Welding wire leaves a spool and enters a flexible conduit. We need something to hold the conduit's end beside the spool. The wire is live at welding voltage, while the sheet-steel stand behind it is earthed.

Datum: the stand's face, at a 6.6 mm hole provided for this part. The stand is 6 mm thick and open behind. The spool's axis is 139 mm from the hole; the spool has a 100 mm radius, and the middle of its width is 32 to 33.5 mm off the face. A hood curves round on the other side, 25 mm from the hole. The conduit ends in a male M10 × 1 fitting, and the wire must run straight through.

Allow for a 50 N knock at the conduit. Indoors, some spatter. We need 800 a year.

Live wire next to an earthed stand calls for a part that is itself the insulator. Acetal does this without sleeves or washers, and it threads cleanly. A plain post turned from 24 mm rod keeps well clear of hood and spool.

It is 46 mm tall. The M10 × 1 thread goes right across at 33.5 mm, level with the middle of the widest spool, so the wire swings equally far to either side as it unwinds across the spool. Because the thread runs through, the wire passes straight.

One M6 thread, 21 mm deep in the foot, takes a screw from behind the stand. A 50 N knock at 33.5 mm tilts the post on its foot's 11.5 mm radius and pulls the screw with about 50 × 33.5 / 11.5 = 146 N, which a long thread in plastic bears easily. More than 4 mm of solid acetal remains between the two holes, so the screw stays away from the wire.

The part in build123d (millimetres):

```python
"""Conduit post."""

import math
from collections import namedtuple
from build123d import *

X, Y, Z = Vector(1, 0, 0), Vector(0, 1, 0), Vector(0, 0, 1)
CUT = Mode.SUBTRACT
Holes = namedtuple("Holes", "name at out d depth kind through head pitch", defaults=("drill", False, None, None))  # head: counterbore above at
Seat = namedtuple("Seat", "name at out d high fit back", defaults=(False, 0))  # at: middle of its floor; back: the bore through which it is cut from behind
Flat = namedtuple("Flat", "name level out outline high")  # a milled face or window


def plane(axis, level):
    """The sketch plane across an axis; its coordinates are (y, z), (x, z) or (x, y)."""
    return Plane.YZ.offset(level) if axis.X else Plane.XZ.offset(-level) if axis.Y else Plane.XY.offset(level)


def corners(*points):
    """An outline from corners (u, v, radius), anticlockwise. An outline is the list of circles that it wraps; hollow ones have a negative radius."""
    wraps = []
    for before, (u, v, r), after in zip(points[-1:] + points[:-1], points, points[1:] + points[:1]):
        a, b = (Vector(u, v) - Vector(before[:2])).normalized(), (Vector(after[:2]) - Vector(u, v)).normalized()
        r = math.copysign(r, a.cross(b).Z)
        centre = Vector(u, v) + Z.cross(a + b) * (r / (1 + a.dot(b)))
        wraps.append((centre.X, centre.Y, r))
    return wraps


def grown(outline, by):
    return [(u, v, r + by) for u, v, r in outline]


PITCH = {2.5: 0.45, 3: 0.5, 4: 0.7, 5: 0.8, 6: 1, 8: 1.25, 10: 1.5}
LEAD_IN = 0.5
DRILL_POINT = 140
CONDUIT_POST = [(0, 0), (11.5, 0), (12, 0.5), (12, 45), (11, 46), (0, 46)]
CONDUIT_POST_CUTS = [Holes("stand thread", [Z * 0], -Z, 6, 21, "tap"), Holes("conduit thread", [Vector(12, 0, 33.5)], X, 10, 24, "tap", True, pitch=1)]


def arcs(outline):
    """The arcs (start, end, centre, signed radius) of an outline; straight lines join them."""
    normals = []
    for (u0, v0, r0), (u1, v1, r1) in zip(outline, outline[1:] + outline[:1]):
        angle = math.atan2(v1 - v0, u1 - u0) - math.acos((r0 - r1) / math.hypot(u1 - u0, v1 - v0))
        normals.append(Vector(math.cos(angle), math.sin(angle)))
    return [(Vector(u, v) + a * r, Vector(u, v) + b * r, Vector(u, v), r) for (u, v, r), a, b in zip(outline, normals[-1:] + normals[:-1], normals)]


def sketch(outline):
    if len(outline) == 1:
        return Face(Wire.make_circle(outline[0][2], Plane(outline[0][:2])))
    edges, bends = [], arcs(outline)
    for (start, end, centre, r), following in zip(bends, bends[1:] + bends[:1]):
        if r:
            edges.append(Edge.make_tangent_arc(start, Z.cross(start - centre) / r, end))
        edges.append(Edge.make_line(end, following[0]))
    return Face(Wire(edges))


def prism(outline, axis, start, end, draft=0, edge=0, to=None):
    """An outline drawn out along an axis; it narrows by the draft, or to a second outline, and its far rim has the radius edge."""
    first = plane(axis, start) * sketch(outline)
    if draft or to:
        last = plane(axis, end) * sketch(to or grown(outline, -abs(end - start) * math.tan(math.radians(draft))))
        solid = Solid.make_loft([first.outer_wire(), last.outer_wire()], ruled=True)
    else:
        solid = Solid.extrude(first, plane(axis, end).origin - plane(axis, start).origin)
    return solid.fillet(edge, [e for e in solid.edges() if abs(plane(axis, end).to_local_coords(e @ 0.5).Z) < 1e-4]) if edge else solid


def frame(at, z, x=None):
    x = x or (Z if z.X and z.Y else Y if z.X else X)
    return Plane(at, x_dir=x, z_dir=z).location


def revolved(profile, at=(0, 0, 0), axis=Z):
    """A profile of corners (radius, height[, fillet]) turned about an axis."""
    section = Plane.XZ * sketch(corners(*[(*p, 0)[:3] for p in profile]))
    return frame(at, axis) * Solid.revolve(section, 360, Axis.Z)


def turn(profile, at=(0, 0, 0), axis=Z, mode=Mode.ADD):
    add(revolved(profile, at, axis), mode=mode)


def point_length(d):
    return d / 2 / math.tan(math.radians(DRILL_POINT / 2))


def drilled(holes):
    """The drill's diameter and its depth at full diameter."""
    if holes.kind == "tap":
        pitch = holes.pitch or PITCH[holes.d]
        return round(holes.d - pitch + 0.01, 1), holes.depth + (3.5 if holes.through else 2) * pitch
    return (holes.d - (0.5 if holes.d > 13 else 0.2), holes.depth + 1) if holes.kind == "ream" else (holes.d, holes.depth + 0.15 * holes.through)


def removed(cut):
    """The solids that a machined feature takes away."""
    if isinstance(cut, Flat):
        return [prism(cut.outline, cut.out, cut.level, cut.level + cut.high * sum(cut.out))]
    r = cut.d / 2
    if isinstance(cut, Seat):
        mouth = [(r, cut.high - LEAD_IN), (r + LEAD_IN, cut.high), (r + LEAD_IN, cut.high + 0.2), (0, cut.high + 0.2)] if cut.fit and cut.d > 20 else [(r, cut.high), (0, cut.high)]
        return [revolved([(0, 0), (r, 0), *mouth], cut.at, cut.out)]
    d, depth = drilled(cut)
    full = depth - 1.5 * (cut.pitch or PITCH[cut.d]) if cut.kind == "tap" and cut.through else cut.depth
    profile = [(0, -depth - point_length(d)), (d / 2, -depth)] + ([(d / 2, -full), (r, -full)] if d < cut.d else [])
    profile += [(r, 0), (cut.head[0] / 2, 0), (cut.head[0] / 2, cut.head[1]), (0, cut.head[1])] if cut.head else [(r, 0.2), (0, 0.2)]
    return [revolved(profile, at, cut.out) for at in cut.at]


def machine(*cuts):
    if cuts:
        add([solid for cut in cuts for solid in removed(cut)], mode=CUT)


def turned_piece(profile, *cuts):
    with BuildPart() as piece:
        turn(profile)
        machine(*cuts)
    return piece.part


result = turned_piece(CONDUIT_POST, *CONDUIT_POST_CUTS)
```
